Needed: 200 posts a year for a tracked chassis. Each stands on a track beam and holds the axle boss of two rollers that carry the upper run of the track.

Measured from the middle of the beam's top face:
- The beam is 50 mm square steel tube.
- The boss is a steel sleeve, 30 mm in diameter and 62 mm long. Its axis lies across the beam, 39 mm up, centred on the post.
- The roller hubs turn from 28 mm outwards on each side.
- The track's guide horns pass overhead, with their tips 71 mm up.
- The load is small: about 150 N downwards, from the track's weight and the slight bend of a tight upper run.
- Rain, mud and hosing reach it from all sides.

With only 150 N to carry, stiffness and a square seat for the boss matter more than strength. A piece of 50 x 50 x 3 tube in S235 matches the beam's width, so it is easy to line up and weld. It also holds the boss in two walls, at the full 50 mm spread, and leaves 3 mm to each roller hub.

Both walls are cut in line to 30.4 mm, which lets the 30 mm boss slide through before welding. The tube runs 24 mm past the axis. That leaves 8.8 mm of wall above the hole, and the top edge, 63 mm up, stays 8 mm under the horns.

The top is open, so rain gets in, and the beam closes the foot. A 6 mm hole in one wall, 8 mm above the foot, lets out all but the last 5 mm of water.

CAD program (build123d, mm):

```python
"""Roller post."""

from build123d import *

track_beam = 50
tube_wall = 3
corner_per_wall = 1.5  # outer corner radius of the tubes
post_drain_d, post_drain_up = 6, 8  # lets water out of the open roller posts
track_beam_z = 165
track_beam_top = track_beam_z + track_beam / 2
roller_z = 229
boss_hole = 30.4
leg_overhang = 24  # tube beyond an axle's centre
roller_post_foot = roller_z - track_beam_top


def tube_section(plane, width, height, wall):
    with BuildSketch(plane) as section:
        RectangleRounded(width, height, corner_per_wall * wall)
        RectangleRounded(width - 2 * wall, height - 2 * wall, (corner_per_wall - 1) * wall, mode=Mode.SUBTRACT)
    return section.sketch


def axle_post(reach):
    """An upright tube with a cross hole for a boss at the origin; its welded end is at z = reach."""
    with BuildPart() as part:
        extrude(tube_section(Plane.XY.offset(-leg_overhang), track_beam, track_beam, tube_wall), leg_overhang + reach)
        with BuildSketch(Plane.YZ):
            Circle(boss_hole / 2)
        extrude(amount=track_beam, both=True, mode=Mode.SUBTRACT)
    return part.part


with BuildPart() as part:
    add(axle_post(roller_post_foot))
    with BuildSketch(Plane.XZ), Locations((0, roller_post_foot - post_drain_up)):
        Circle(post_drain_d / 2)
    extrude(amount=track_beam, mode=Mode.SUBTRACT)

result = part.part
```
